A density gauge on a switchboard's front reads the SF6 in the tank through this pipe, which must stay tight for 30 years at 0.23 bar, and up to 0.39 bar when warm. Both ends go into compression fittings for 6 mm pipe: the valve's socket opens upwards, with its stop as datum and its mouth 8 mm above, and the gauge's socket lies on a horizontal axis 54 mm above that datum and opens rearwards, its mouth 60 mm and its stop 68 mm in front of the valve's axis. The unit stands indoors at -25 to 40 °C, and 2,000 pipes are made a year.

Two sockets at right angles need one bend and no joint in between, since every extra joint is another place to leak. I bend a piece of 304 tube, 6 mm outside with a 1 mm wall.

Pressure does not set the wall: 0.039 MPa x 4 / 2 is under 0.1 MPa of hoop stress. The wall is there so that the tube does not collapse under the fitting's ring. The 4 mm bore is ample for a gauge.

The bend has a radius of 18 mm on the centre line, three times the diameter, which keeps the tube round. It leaves 36 mm straight at the valve and 50 mm at the gauge. With 8 mm inside each socket, 28 and 42 mm remain for nut and ring, so both fittings grip on straight tube.

The part in FreeCAD (millimetres):

```python
"""Gauge pipe."""

import FreeCAD as App
import Part
from FreeCAD import Vector

ROW_Z = 1106
FILL_Y = 368
CAPILLARY_Z, CAPILLARY_Y, PIPE_D, PIPE_WALL, PIPE_BEND = 1052, 300, 6, 1, 18
GAUGE_PIPE = [
    Vector(0, 0, 0),
    Vector(0, 0, ROW_Z - CAPILLARY_Z),
    Vector(0, CAPILLARY_Y - FILL_Y, ROW_Z - CAPILLARY_Z),
]


def bent_tube(d, wall, corners, radius):
    """Tube along two legs with a square bend between them."""
    start, corner, end = corners
    dir_in = (corner - start).normalize()
    dir_out = (end - corner).normalize()
    bend_start = corner - dir_in * radius
    bend_end = corner + dir_out * radius
    centre = bend_start + dir_out * radius
    axis = dir_in.cross(dir_out)

    outer = Part.Wire(Part.makeCircle(d / 2, start, dir_in))
    inner = Part.Wire(Part.makeCircle(d / 2 - wall, start, dir_in))
    ring = Part.makeFace([outer, inner], "Part::FaceMakerBullseye")
    bend_ring = ring.translated(bend_start - start)
    end_ring = bend_ring.rotated(centre, axis, 90)

    leg_in = ring.extrude(bend_start - start)
    bend = bend_ring.revolve(centre, axis, 90)
    leg_out = end_ring.extrude(end - bend_end)
    return leg_in.multiFuse([bend, leg_out]).removeSplitter()


def make_gauge_pipe():
    return bent_tube(PIPE_D, PIPE_WALL, GAUGE_PIPE, PIPE_BEND)


result = make_gauge_pipe()
Part.show(result)
```
